We need a lid for the opening in the underside of a robot's cast base. It keeps chips and fingers away from the belt and cables inside, and comes off for service. It carries nothing.

The opening is Ø150. Round it is a flat-bottomed recess, Ø175 and 7 mm deep from the mounting face, with six M4 threads on a Ø162 circle, the first at 30°. The base stands flat on a steel trolley, so nothing, screw heads included, may reach the mounting face. The shop air carries coolant mist. Quantity: 300 a year.

The lid only has to span a 150 mm hole and stay out of the trolley's way, so a flat disc does it. I take 2 mm 5052 sheet: it resists coolant mist without paint, and a laser cuts it complete, with no tool to pay for.

The depth sets the upper limit on thickness. An M4 cap head is 4 mm high; on 2 mm of sheet that makes 6 mm, which leaves 1 mm to the mounting face in the 7 mm recess.

The disc is Ø174, so it drops into the Ø175 recess with 0.5 mm all round and rests on a land 12 mm wide. Six Ø4.5 holes on the Ø162 circle run down the middle of that land and leave 3.75 mm of metal to the rim.

The model, in build123d:

```python
"""Bottom plate: z = 0 bears on the recess's floor, 7 mm in from the mounting face, and z runs toward that face.

Only BASE_PLATE_SCREWS is set out in the base's frame, with z = 0 on the mounting face and z into the base.
"""

import math
from collections import namedtuple
from build123d import *

CLEAR = {3: 3.4, 4: 4.5, 5: 5.5, 6: 6.6}
FLOOR_THICK = 12
PLATE_D = 174
PLATE_SUNK = 7
PLATE_THICK = 2
PLATE_PCD = 162
Holes = namedtuple("Holes", "face at d depth kind mouth", defaults=(0,))  # kind: drill, tap or ream, with " blind" where they end in the metal, or sink; mouth: a countersink's diameter


def polar(r, angle):
    return r * math.cos(math.radians(angle)), r * math.sin(math.radians(angle))


def ring(count, pcd, start=0):
    return [polar(pcd / 2, start + 360 * k / count) for k in range(count)]


def level(plane, height, way=1):
    """The face at that height of a plane, looking along its axis (1) or against it (-1)."""
    return Plane(plane.origin + plane.z_dir * height, plane.x_dir, plane.z_dir * way)


BASE_PLATE_SCREWS = Holes(level(Plane.XY, PLATE_SUNK, -1), ring(6, PLATE_PCD, 30), 4, FLOOR_THICK - PLATE_SUNK, "tap")

with BuildPart() as plate:
    with BuildSketch():
        Circle(PLATE_D / 2)
        with Locations(*BASE_PLATE_SCREWS.at):
            Circle(CLEAR[4] / 2, mode=Mode.SUBTRACT)
    extrude(amount=PLATE_THICK)

result = plate.part
```
